- Carries a robot's wrist and the two motors that drive it.
- Datum: x along the roll axis, z up, y left. Root face at x = 228, bend axis at x = 640.
- Root: 55 mm spigot, eight M5 on 68, screwed from behind.
- The wrist is 112 mm wide and swings between two prongs. Round the bend axis, over 94 mm, its right side is set back to y = −40.5.
- Right prong: reducer with 72 mm pilot, flange seat at y = −64, six M5 on 82.
- Left prong: bearing of 72 mm outside, y = 60 to 69.
- Motors, 40 mm square and 100 long, lie along y at z = 51: x = 434 (plate seat y = −73) and x = 332 (seat y = 64). Plates have two M4, 64 apart.
- Belts run outside the prongs, under covers.
- A bundle of cables and one of hoses, 8 mm each, come through the hollow root. The cables go up to the motors through an 18 mm grommet, the hoses on to the wrist.
- Both pass a guide tube, pressed into the root from behind: 50 mm at x = 235 to 246, then 44 mm as far as x = 385.
- Loads: 64 N m roll, 56 N m bend, about 200 N m bending at the root.
- IP54; 1,500 a year.

Bearing seats, motor room, belt pockets and cable channel must hold their places to each other, so they belong in one casting. A356, sand cast with one core and parted through the roll axis, keeps the weight at the arm's end low.

The prongs stand 116 mm apart, 2 mm clear of the wrist on each side. Only the boss round the reducer's pilot reaches further in, to y = −42, and clears the set-back side of the wrist by 1.5 mm. Both of their seats are bored in one pass, because the wrist turns in the two together.

The motors lie side by side in a hump above the channel. A floor, 5 mm thick, keeps them apart from the hoses. The hoses are threaded through the guide tube; beyond it the channel is open below, so they can be laid in from underneath.

Each side is hollowed to a web of about 7.5 mm, and the belt runs outside it. A rim round the hollow ends at y = ±80 and takes ten M4 for a cover.

At the root, eight M5 at 7 kN each hold 8 × 7,000 × 0.15 × 0.034 = 286 N m by friction, against 64.

The part in build123d (millimetres):

```python
"""Forearm."""

import math
from collections import namedtuple
from functools import cache
from build123d import *

SHOULDER = (155, 450)  # forward of the swivel, above the mounting face
ARM_LENGTH = 614
ELBOW_RISE = 200
FOREARM_LENGTH = 640
CENTRE = (0, 0)
ARM_TOP = (0, ARM_LENGTH)
WRIST = (FOREARM_LENGTH, 0)
Thread = namedtuple("Thread", "pitch core clear head key")
METRIC = {3: Thread(0.5, 2.5, 3.4, 5.5, 2.5), 4: Thread(0.7, 3.3, 4.5, 7, 3), 5: Thread(0.8, 4.2, 5.5, 8.5, 4),
          6: Thread(1, 5, 6.6, 10, 5), 8: Thread(1.25, 6.8, 9, 13, 6), 10: Thread(1.5, 8.5, 11, 16, 8),
          16: Thread(2, 14, 18, 24, 14), 24: Thread(1, 23, 26, 36, 19), 32: Thread(1.5, 30.5, 33, 40, 36)}  # M24 and M32 have the fine pitch
STOCK = 3  # left on cast faces that are machined
POINT = math.tan(math.radians(20))  # a 140 degree drill point
Seat = namedtuple("Seat", "name at d floor top lead", defaults=[0])  # round; a lead-in marks a fit
Moat = namedtuple("Moat", "name at inner outer floor top")  # a ring-shaped pocket
Pad = namedtuple("Pad", "name at size floor top turn", defaults=[0])  # oblong, with corners of PAD_CORNER
Slot = namedtuple("Slot", "name at d run floor top")  # round-ended, its centres so far apart along X
Holes = namedtuple("Holes", "name at d top depth kind passage", defaults=["drill", 0])
PAD_CORNER = 10
GREASE_THREAD = 7


def polar(r, angle, at=CENTRE):
    return at[0] + r * math.cos(math.radians(angle)), at[1] + r * math.sin(math.radians(angle))


def ring(count, circle, start=0, at=CENTRE):
    return [polar(circle / 2, start + 360 * k / count, at) for k in range(count)]


def grid(xs, ys):
    return [(x, y) for x in xs for y in ys]


Reducer = namedtuple("Reducer", "carrier pilot flange front seat length bore hub hub_from case_screws case_circle case_m "
                                "out_screws out_circle out_m")
REDUCERS = {"Swivel": Reducer(150, 182, 222, 30, 53, 70, 58, 72, 50, 8, 208, 8, 10, 118, 10),
            "Shoulder": Reducer(140, 160, 189, 22, 44, 74, 22, 32, 56, 16, 174, 8, 12, 112, 10),
            "Elbow": Reducer(94, 113, 133, 19, 39, 62, 16, 25, 48, 16, 123, 5, 10, 72, 8)}
RV_S, RV_L, RV_U = REDUCERS.values()
CLIP_ARM = 12


def case_holes(rv, at=CENTRE):
    return ring(rv.case_screws, rv.case_circle, 180 / rv.case_screws, at)


DRUM_R = 181
DRUM_TOP = 148
DECK_TOP = 95
DECK_SEAT = 100
SCREW_WAYS = Holes("ways to the case screws", case_holes(RV_S), 18, DECK_TOP, 14)
HEAD_UNDER = DECK_SEAT + RV_S.seat
DISC_R = 203
RING_R = 110
RING_FACE = -118
L_OUTPUT = -132
U_OUTPUT = -97
Hub = namedtuple("Hub", "at r inner output web outer rv")
HUBS = [Hub(CENTRE, 102, -122, L_OUTPUT, -150, -164, RV_L), Hub(ARM_TOP, 74, -89, U_OUTPUT, -114, -125, RV_U)]
ELBOW_R = 75
ELBOW_FACE = -85
TOP_PADS = (128, 196)  # on the barrel, for the user's valves
CASE_FRONT = 228
BARREL_R = 66
PARTITION, ROLL_BEARING = (122, 136), (55, 120, 15)
ROLL_MODULE = 1.5
ROLL_TEETH = (40, 60)
ROLL_ANGLE = 198
ROLL_MOTOR = polar(ROLL_MODULE * sum(ROLL_TEETH) / 2, ROLL_ANGLE)
GEARHEAD_CIRCLE = 90
GEARHEAD_SCREWS = ring(4, GEARHEAD_CIRCLE, 45, ROLL_MOTOR)[1:]  # the fourth corner lies over the roll seal
ROLL_INNER_SCREWS = ring(8, 68, 22.5)
GEARHEAD_THREADS = Holes("gearhead screws", GEARHEAD_SCREWS, 5, PARTITION[0], 16, "tap")
FORE_OUTLINE = [(240, -42, 24), (240, 52, 30), (288, 82, 70), (440, 82, 600), (698, 44, 50), (698, -60, 50), (440, -24, 900)]
FORK_HALF, WEB_FACE, FORE_HALF, FORE_RIM, CHANNEL_TOP, FORK_FROM = 58, 64, 80, 5, 25, 520
MOTOR_ROOM = [(256, 30, 4), (256, 52, 8), (296, 75, 40), (440, 76, 200), (512, 66, 6), (512, 30, 4)]
BELT_OUT = {-1: 9, 1: 0}  # the bend belt runs this much further out than the turn belt, beyond its reducer
SIDE_SCREWS = [(245, 8), (272, 66), (383, 77), (495, 68.5), (590, 54), (692.5, 0), (590, -40), (495, -28), (383, -25.5), (285, -33)]
BELT_PITCH = 5
PULLEY_TEETH = (20, 30)
BELTS, MOTOR_LINE = {"Bend": 550, "Turn": 750}, 51
MOTOR_PLATE = (78, 40)
MOTOR_PLATE_SCREWS = 64
BEND_D = 72
BEND_FLANGE = 93
UNIT_SEAT = 28
BEND_OUTPUT, BEND_BOSS, BEND_BOSS_D, BEND_CASE_SCREWS = -36, -42, 91, ring(6, 82, 46)  # the belt passes between the screws
BEND_SEAT = BEND_OUTPUT - UNIT_SEAT
SUPPORT_BEARING, SUPPORT_FROM = (55, 72, 9), 60  # 6811
FLOOR_GROMMET, FLOOR_BOND, FORK_CLIP = (383, -33), (478, -30), (500, 4)
GUIDE_SEAT = CASE_FRONT + 7


def pitch_radius(teeth):
    return teeth * BELT_PITCH / (2 * math.pi)


def belt_centres(length):
    small, large = map(pitch_radius, PULLEY_TEETH)
    free = length - math.pi * (small + large)
    return (free + math.sqrt(free ** 2 - 8 * (large - small) ** 2)) / 4


BEND_MOTOR, TURN_MOTOR = [(FOREARM_LENGTH - math.sqrt(belt_centres(n) ** 2 - MOTOR_LINE ** 2), MOTOR_LINE) for n in BELTS.values()]


def forearm_side(way, motor):
    face = way * (WEB_FACE + BELT_OUT[way])
    return [Pad("cover land", (466, 12), (490, 170), way * FORE_HALF, way * (FORE_HALF + STOCK)),
            Pad("motor plate face", motor, (MOTOR_PLATE[0] + 6, MOTOR_PLATE[1] + 2), face, way * FORE_HALF),
            Holes("cover screws", SIDE_SCREWS, 4, way * FORE_HALF, 10, "tap"),
            Holes("motor plate screws", ring(2, MOTOR_PLATE_SCREWS, 0, motor), 4, face, 10, "tap")]


SUPPORT_SEAT = Seat("support bearing seat", WRIST, SUPPORT_BEARING[1], FORK_HALF - 1, SUPPORT_FROM + SUPPORT_BEARING[2], 0.5)  # the ring floats in it
FOREARM_CUTS = {
    "-Y": [*forearm_side(-1, BEND_MOTOR),
           Seat("bend reducer face", WRIST, BEND_FLANGE + 1, BEND_SEAT, -FORE_HALF),
           Seat("bend reducer register", WRIST, BEND_D, BEND_BOSS + 1, BEND_SEAT, 0.5),
           Holes("bend reducer screws", [(x + FOREARM_LENGTH, z) for x, z in BEND_CASE_SCREWS], 5, BEND_SEAT, 13.5, "tap")],
    "+Y": [*forearm_side(1, TURN_MOTOR), SUPPORT_SEAT,
           Holes("hose clip screw", [polar(CLIP_ARM, -90, FORK_CLIP)], 4, WEB_FACE + 1.5, 9, "tap")],
    "-X": [Seat("root face", CENTRE, 100, CASE_FRONT, CASE_FRONT - 6),
           Seat("roll shaft register", CENTRE, ROLL_BEARING[0], GUIDE_SEAT, CASE_FRONT, 0.5),
           Seat("guide tube seat", CENTRE, 50, CASE_FRONT + 18, GUIDE_SEAT, 0.4),
           Holes("roll shaft screws", ROLL_INNER_SCREWS, 5, CASE_FRONT, 12, "tap")],
    "-Z": [Holes("grommet hole", [FLOOR_GROMMET], 18, CHANNEL_TOP, 7),
           Holes("bond screw", [FLOOR_BOND], 4, CHANNEL_TOP, 8, "tap")]}
WRIST_HALF = 56
HUB_REAR = 33
WRIST_FACE = 78
WHEEL_SCREWS = ring(8, 63)
FLANGE_BEARING_FROM = 68
WRIST_GREASE = [("-Y", (62, 0), -55.5, 13), ("+Z", (61, 16), 55.5, 17.5), ("-Z", (56, 37), -55, 11), ("+Z", (7, 41.5), 30.5, 17)]  # side, place, face, depth
UNION_SCREWS = grid((-8, 8), (42,))
FRAME_HALF = 22


def mark(at, top):
    """One of the two dots that stand side by side when an axis is at its zero"""
    return Holes("home mark", [at], 3, top, 2)


JIG_CUTS = {"Base": {"+Z": [SCREW_WAYS], "+Y": [mark((0, DRUM_TOP - 7), DRUM_R - 2.5), Holes("drain", [(0, DECK_TOP + 4)], 8, DRUM_R, 19)],
                     "-Y": [Holes("drain", [(0, DECK_TOP + 4)], 8, -DRUM_R, 19)]},
            "Turning head": {"+Y": [mark((0, HEAD_UNDER + 5), DISC_R)], "+X": [mark((RING_FACE + 4, SHOULDER[1]), SHOULDER[0] + RING_R)]},
            "Lower arm": {"+X": [mark((HUBS[0].inner - 8, 0), HUBS[0].r + 1)], "-X": [mark((HUBS[1].inner - 5, ARM_LENGTH), -HUBS[1].r)]},
            "Elbow housing": {"-X": [GEARHEAD_THREADS, mark((ELBOW_FACE + 5, -ELBOW_RISE), -ELBOW_R - 0.5)],
                              "+Z": [mark((CASE_FRONT - 4, 0), BARREL_R + 0.5), Holes("user threads", grid(TOP_PADS, (-14, 14)), 6, BARREL_R + 2, 10, "tap")]},
            "Forearm": {"+Z": [mark((CASE_FRONT + 7.5, 0), BARREL_R)], "+X": [mark((WEB_FACE - 2, 0), 699)]},
            "Wrist body": {"-X": [Holes("union bracket screws", UNION_SCREWS, 4, HUB_REAR, 8, "tap")], "+Y": [mark((WRIST_FACE - 12, 0), WRIST_HALF)]},
            "Gripper frame": {"-Y": [Holes("threads for a sensor bracket", grid((116, 128), (18, 35)), 4, -FRAME_HALF, 6, "tap")]},
            "Tool flange": {"-Z": [Holes("wheel screws", WHEEL_SCREWS, 3, FLANGE_BEARING_FROM - 0.2, 8, "tap")]}}
for side, at, face, depth in WRIST_GREASE:
    JIG_CUTS["Wrist body"].setdefault(side, []).append(Holes("grease port", [at], 8, face + math.copysign(1, face), GREASE_THREAD + 1, "tap", depth + 1))
WAYS = {"+X": (1, 0, 0), "-X": (-1, 0, 0), "+Y": (0, 1, 0), "-Y": (0, -1, 0), "+Z": (0, 0, 1), "-Z": (0, 0, -1)}
CUT = Mode.SUBTRACT


def point(side, at, level):
    return (*at[:"XYZ".index(side[1])], level, *at["XYZ".index(side[1]):])


def facing(side, level=0, at=CENTRE):
    """The plane at that level whose normal points to that side."""
    return Plane(point(side, at, level), (0, 1, 0) if side[1] == "X" else (1, 0, 0), WAYS[side])


def spot(side, level=0, at=CENTRE, turn=0):
    return facing(side, level, at).location * Rot(0, 0, turn)


def outline(corners, grow=0):
    """A face through corners (u, v, radius), grown all round by so much."""
    ps = [Vector(u, v) for u, v, _ in corners]
    hand = math.copysign(1, sum(a.cross(b).Z for a, b in zip(ps, ps[1:] + ps[:1])))
    arcs = []
    for before, here, after, (_, _, r) in zip(ps[-1:] + ps, ps, ps[1:] + ps[:1], corners):
        a, b = (before - here).normalized(), (after - here).normalized()
        half, inward = math.radians(a.get_angle(b)) / 2, (a + b).normalized()
        convex = math.copysign(1, b.cross(a).Z) * hand
        corner, r = here - inward * (convex * grow / math.sin(half)), max(r + convex * grow, 1)
        arcs.append((corner + a * (r / math.tan(half)), corner + inward * (r / math.sin(half) - r), corner + b * (r / math.tan(half))))
    edges = [e for arc, then in zip(arcs, arcs[1:] + arcs[:1]) for e in (Edge.make_three_point_arc(*arc), Edge.make_line(arc[2], then[0]))]
    return Face(Wire(edges))


def oblong(at, size, r, turn=0):
    corners = [Vector(i * size[0] / 2, j * size[1] / 2).rotate(Axis.Z, turn) for i, j in ((-1, -1), (1, -1), (1, 1), (-1, 1))]
    return [(at[0] + c.X, at[1] + c.Y, r) for c in corners]


def slot_face(d, run):
    """A round-ended slot along X."""
    ends = [[Vector(polar(d / 2, angle + turn, polar(run / 2, turn))) for angle in (-90, 0, 90)] for turn in (0, 180)]
    return Face(Wire([e for arc, then in zip(ends, ends[::-1]) for e in (Edge.make_three_point_arc(*arc), Edge.make_line(arc[2], then[0]))]))


def prism(axis, corners, start, end, draft=0, grow=0, edge=0):
    """An outline drawn along X, Y or Z from start to end, narrowing by its draft, with its far edge rounded."""
    side = "-Y" if axis == "Y" else "+" + axis
    near = facing(side, start) * outline(corners, grow)
    if draft:
        far = facing(side, end) * outline(corners, grow - abs(end - start) * math.tan(math.radians(draft)))
        solid = Solid.make_loft([near.outer_wire(), far.outer_wire()], ruled=True)
    else:
        solid = Solid.extrude(near, Vector(WAYS["+" + axis]) * (end - start))
    if edge:
        solid = solid.fillet(edge, [e for e in solid.edges() if abs(e.center().dot(Vector(WAYS["+" + axis])) - end) < 1e-3])
    return solid


def turned(profile, axis="Z", at=CENTRE):
    """A solid of revolution through (radius, level) or (radius, level, edge radius), about an axis parallel to X, Y or Z."""
    face = Face(Wire.make_polygon([(p[0], 0, p[1]) for p in profile]))
    for r, level, edge in (p for p in profile if len(p) > 2):
        face = face.fillet_2d(edge, [face.vertices().sort_by_distance((r, 0, level))[0]])
    return Solid.revolve(face, 360, Axis.Z).moved(spot("+" + axis, 0, at))


def rod(d, start, end, axis="Z", at=CENTRE, bore=0):
    return turned([(bore / 2, start), (d / 2, start), (d / 2, end), (bore / 2, end)], axis, at)


def hole_depths(holes):
    """The drill's diameter, and the depth to which it cuts that diameter."""
    if holes.kind == "tap":
        return METRIC[holes.d].core, holes.passage or holes.depth + 2 * METRIC[holes.d].pitch
    return (holes.d - (0.2 if holes.d < 13 else 0.5), holes.depth + 1) if holes.kind == "ream" else (holes.d, holes.depth)


def cutters(side, cut):
    """The solids that one machined feature takes away."""
    axis, out = side[1], int(side[0] + "1")
    if isinstance(cut, Pad):
        return [prism(axis, oblong(cut.at, cut.size, PAD_CORNER, cut.turn), cut.floor, cut.top + out)]
    if isinstance(cut, Slot):
        return [Solid.extrude(facing(side, cut.floor, cut.at) * slot_face(cut.d, cut.run), Vector(WAYS[side]) * (abs(cut.top - cut.floor) + 0.3))]
    if isinstance(cut, Moat):
        return [rod(cut.outer, cut.floor, cut.top + out * 0.3, axis, cut.at, cut.inner)]
    if isinstance(cut, Seat):
        r = cut.d / 2
        mouth = [(r, cut.top - out * cut.lead), (r + cut.lead + 0.3, cut.top + out * 0.3)] if cut.lead else [(r, cut.top + out * 0.3)]
        return [turned([(0, cut.floor), (r, cut.floor), *mouth, (0, cut.top + out * 0.3)], axis, cut.at)]
    drill, deep = hole_depths(cut)
    steps = [(0, -0.5), (cut.d / 2, -0.5), (cut.d / 2, cut.depth)]
    steps += [(drill / 2, cut.depth), (drill / 2, deep)] * (drill < cut.d) + [(0, deep + POINT * drill / 2 * (cut.kind not in ("sink", "bottom", "thread")))]
    return [turned([(r, cut.top - out * down) for r, down in steps], axis, at) for at in cut.at]


def machine(cuts):
    """Cuts a table of features from the part that is being built."""
    for side, features in cuts.items():
        for feature in features:
            add(cutters(side, feature), mode=CUT, clean=False)


def cast_and_machined(skin, cores, *tables):
    with BuildPart() as piece:
        add(skin)
        for core in cores:
            add(core, mode=CUT, clean=False)
        for cuts in tables:
            machine(cuts)
    return piece.part


@cache
def forearm_skin():
    with BuildPart() as skin:
        for way in (1, -1):
            add(prism("Y", FORE_OUTLINE, 0, way * (FORE_HALF + STOCK), 2, 2.8))
        add(turned([(0, CASE_FRONT - 5), (39, CASE_FRONT - 2), (40, CASE_FRONT + 2), (BARREL_R, CASE_FRONT + 4, 2),
                    (BARREL_R, 244, 14), (30, 300), (0, 302)], "X"))
    return skin.part


@cache
def forearm_core():
    """The open cable channel and fork, the motor room in the hump, and a belt pocket in each side."""
    with BuildPart() as core:
        add(prism("X", oblong((0, CHANNEL_TOP - 55), (2 * FORK_HALF, 110), 14), 272, 600))
        add(prism("Z", oblong((FORK_FROM + 115, 0), (230, 2 * FORK_HALF), 28), -85, 95))
        add(turned([(0, CASE_FRONT - 30), (22, CASE_FRONT - 28), (22, 244), (29, 246), (24, 280), (0, 280)], "X"))
        add(prism("Y", MOTOR_ROOM, -FORK_HALF + 1, FORK_HALF - 1))
        for way, motor, access in ((-1, BEND_MOTOR, 350), (1, TURN_MOTOR, 416)):
            with BuildSketch(facing("-Y", way * (WEB_FACE + 1.5))) as pocket:
                add(outline(FORE_OUTLINE, -FORE_RIM))
                with Locations(SIDE_SCREWS):
                    Circle(4.5, mode=CUT)
            extrude(pocket.sketch, 34, dir=(0, way, 0))
            for x, length in ((motor[0], 47), (access, 86)):
                add(prism("Y", oblong((x, MOTOR_LINE + 1), (length, 43), 3), way * (FORK_HALF - 3), way * (WEB_FACE + 3)))
        add(rod(SUPPORT_BEARING[1] + 12, FORK_HALF + 1, SUPPORT_FROM + SUPPORT_BEARING[2], "Y", WRIST), mode=CUT)
        add(rod(BEND_BOSS_D, -FORK_HALF - 1, BEND_BOSS, "Y", WRIST), mode=CUT)
        add([prism("Y", oblong(at, (12, 26), 5), -WEB_FACE, -WEB_FACE - BELT_OUT[-1] - 1.5, 2) for at in ring(2, MOTOR_PLATE_SCREWS, 0, BEND_MOTOR)], mode=CUT)
        add(rod(62, -FORE_HALF, FORE_HALF, "Y", WRIST))
    return core.part


result = cast_and_machined(forearm_skin(), [forearm_core()], FOREARM_CUTS, JIG_CUTS['Forearm'])
```
